Our hydraulic valve leaves the works with four O-rings in its port face. We need a cover that keeps the rings in and dirt out until the fitter pulls it off by hand, without tools, and throws it away.

The face is machined grey iron, 70 mm along x and 46 mm along y. From its centre, the ring recesses lie at (1.25, ±10.4), (-7.55, 0) and (9.95, 0). They are 12.7 mm across and 1.35 mm deep, and the rings' cord is 1.78 mm. Four empty 5.5 mm through holes for the mounting screws lie at (-20.25, ±15.5) and (20.25, ±16.25).

Beyond x = -35 a round coil overhangs, 44.4 mm across and 46.5 mm long, with its lowest line 0.8 mm above the plane of the face. Nothing overhangs the long side at y = 23. The valve weighs 1.6 kg and may stand on the cover. Expect traces of mineral oil from testing. We ship 20,000 valves a year, each with one cover.

At 20,000 a year, a throwaway cover suits a one-piece injection moulding. HDPE withstands mineral oil and is soft enough to press into iron holes without marking them.

The flat 3 mm plate, 70.6 x 46.6 mm, spans all four ports. The rings stand 1.78 - 1.35 = 0.43 mm proud, so the plate can rest on them and hold them in their recesses.

Four pegs, 6 mm long, use the empty screw holes. At 5.2 mm they enter freely, and six slim ribs on each reach 5.7 mm at the foot. Only these ribs have to crush in the 5.5 mm hole, so a hand can press the plate on and pull it off. The pegs are hollow because solid ones would be thicker than the plate and leave sink marks under it.

A 15 mm wide pull tab runs 13 mm out past the body, from the middle of the long side at y = 23 to y = 36. It is level with the plate, so the valve can still stand on the cover. Nothing overhangs this side, so the fitter can get a fingertip behind the tab. At the end x = -35 the coil would cover the tab's whole length, and even with the plate resting on the rings the gap would be only 0.8 + 0.43 = 1.23 mm in the middle and about 2.5 mm at the tab's sides.

The part in FreeCAD (millimetres):

```python
"""Shipping plate. x and y count from the centre of the valve's face, z upward from the plate's underside; the pegs point up."""

import FreeCAD as App
import Part
from FreeCAD import Vector
from math import radians, sqrt, tan

DRAFT = 0.6
BODY_L = 70
BODY_W = 46
END = BODY_L / 2
ISO_BOLTS = [(0, 0), (40.5, -0.75), (40.5, 31.75), (0, 31)]
MID_X, MID_Y = ISO_BOLTS[1][0] / 2, ISO_BOLTS[3][1] / 2
BOLTS = [(x - MID_X, MID_Y - y) for x, y in ISO_BOLTS]
BOLT_D = 5.5
POINT = 0.5 / tan(radians(59))  # length of a rib's point, in diameters
EDGE = 0.5
LAND = 0.3
PLATE_T, PLATE_OVER, PLATE_R, TAB_X, TAB_Y, TAB_R = 3, 0.3, 2, 7.5, 36, 5
PEG_D, PEG_L, PEG_HOLE, RIB_D, RIB_GRIP, RIBS = 5.2, 6, 2.6, 1.4, 0.2, 6  # crush ribs grip the bolt holes


def rounded(corners, z=0, inset=0):
    """A flat outline from (x, y, corner radius) points, counter-clockwise with square corners."""
    points = [Vector(x, y, z) for x, y, r in corners]
    arcs = []
    for i, p in enumerate(points):
        u = (points[i - 1] - p).normalize()
        v = (points[(i + 1) % len(points)] - p).normalize()
        r = corners[i][2]
        centre = p + (u + v) * r
        # an inset shrinks the outer corners and widens the inner ones
        r -= inset if v.cross(u).z > 0 else -inset
        arcs.append((centre - v * r, centre - (u + v) * (r / sqrt(2)), centre - u * r))
    edges = []
    for i, (start, middle, end) in enumerate(arcs):
        edges.append(Part.Arc(start, middle, end).toShape())
        edges.append(Part.LineSegment(end, arcs[(i + 1) % len(arcs)][0]).toShape())
    return Part.Wire(edges)


def drafted(corners, z, height, angle=DRAFT):
    """A prism on such an outline whose sides lean inward."""
    top = rounded(corners, z + height, height * tan(radians(angle)))
    return Part.makeLoft([rounded(corners, z), top], True, True)


def pointed(d, depth, lean=0):
    """A rib with its point, from z = 0 upward."""
    r = d / 2 - depth * tan(radians(lean))
    shank = Part.makeCone(d / 2, r, depth)
    return shank.fuse(Part.makeCone(r, 0, POINT * d, Vector(0, 0, depth)))


x, y = END + PLATE_OVER, BODY_W / 2 + PLATE_OVER
# the pull tab is on the long side, clear of the coil
half = [(x, -y, PLATE_R), (x, y, PLATE_R), (TAB_X, y, PLATE_R), (TAB_X, TAB_Y, TAB_R)]

peg = Part.makeCone(PEG_D / 2, PEG_D / 2 - PEG_L * tan(radians(DRAFT)), PEG_L)
rib = pointed(RIB_D, PEG_L - 1, DRAFT).translated(Vector((BOLT_D + RIB_GRIP - RIB_D) / 2, 0, 0))
peg = peg.multiFuse([rib.rotated(Vector(0, 0, 0), Vector(0, 0, 1), i * 360 / RIBS) for i in range(RIBS)])
peg = peg.cut(Part.makeCone((PEG_HOLE - LAND) / 2, PEG_HOLE / 2, PEG_L)).removeSplitter()

plate = drafted(half + [(-a, b, r) for a, b, r in reversed(half)], 0, PLATE_T, 2 * DRAFT)
plate = plate.makeFillet(EDGE, [e for e in plate.Edges if e.CenterOfMass.z > PLATE_T - 0.01])
# hollow pegs stick in the bolt holes
plate = plate.multiFuse([peg.translated(Vector(a, b, PLATE_T)) for a, b in BOLTS]).removeSplitter()

result = plate
Part.show(result)
```
